A flat servo lead of three cores, each 1.2 mm across and side by side, leaves the plastic case through the seam between two shells. The opening is 6 x 3 mm with 0.6 mm corner radii, half in each shell, in a wall 1.2 mm thick. The part in question must close this opening against dust, hold the lead when someone tugs at it, and keep it from being kinked over the wall's edge; it is laid in one shell before the other is screwed down, and may stand out by up to 2.5 mm. The servo works indoors and out, and 200,000 are made a year.

Closing the case can do the gripping. The neck is 3.5 mm high for a 3 mm opening, so each wall over the lead, 1.15 mm thick, is squeezed by 0.25, or 22%. Rubber keeps its volume, so the neck is only 5.6 wide and has 0.2 mm on each side to spread into. That takes 2 x 0.2 x 3 = 1.2 mm² of the 5.6 x 0.5 = 2.8 mm² that the squeeze displaces. The other 1.6 mm², or 1.9 mm³ over the wall's 1.2 mm, fills the grooves between the cores and bulges lengthwise into the flanges, whose outer faces are free.

The lead passes through a rounded slot of 3.6 x 1.2, its own size, and is gripped only when the shells meet; until then it threads through easily.

A 7.2 x 4.6 flange on each side of the wall stops the grommet from being pulled through. The inner one is 0.8 thick. The outer one runs out 1.8 mm and tapers, which supports the lead where it would bend.

EPDM stays elastic outdoors. It is pressed in a mould that parts along the lead, with a loose blade for the slot.

CAD program (build123d, mm):

```python
"""Lead grommet. y = 0 is the outside of the case's wall."""

from build123d import *

WALL = 1.2
CORE_D = 1.2
GROMMET_NECK, GROMMET_FLANGE = (5.6, 3.5), (7.2, 4.6)
GROMMET_IN, GROMMET_OUT = 0.8, 1.8


def grommet_section(y, size, z=0):
    with BuildSketch(Plane.XZ.offset(-y)) as section:
        with Locations((0, z)):
            RectangleRounded(*size, 0.6)
    return section.sketch


nose = (GROMMET_FLANGE[0] - 1, GROMMET_FLANGE[1] - 1)
with BuildPart() as grommet:
    loft([grommet_section(0, GROMMET_FLANGE), grommet_section(GROMMET_OUT, nose)])
    extrude(grommet_section(-WALL, GROMMET_NECK), WALL, dir=(0, 1, 0))
    extrude(grommet_section(-WALL, GROMMET_FLANGE), GROMMET_IN, dir=(0, -1, 0))
    with BuildSketch(Plane.XZ):
        SlotOverall(3 * CORE_D, CORE_D)
    extrude(amount=GROMMET_OUT + WALL, both=True, mode=Mode.SUBTRACT)

result = grommet.part
```
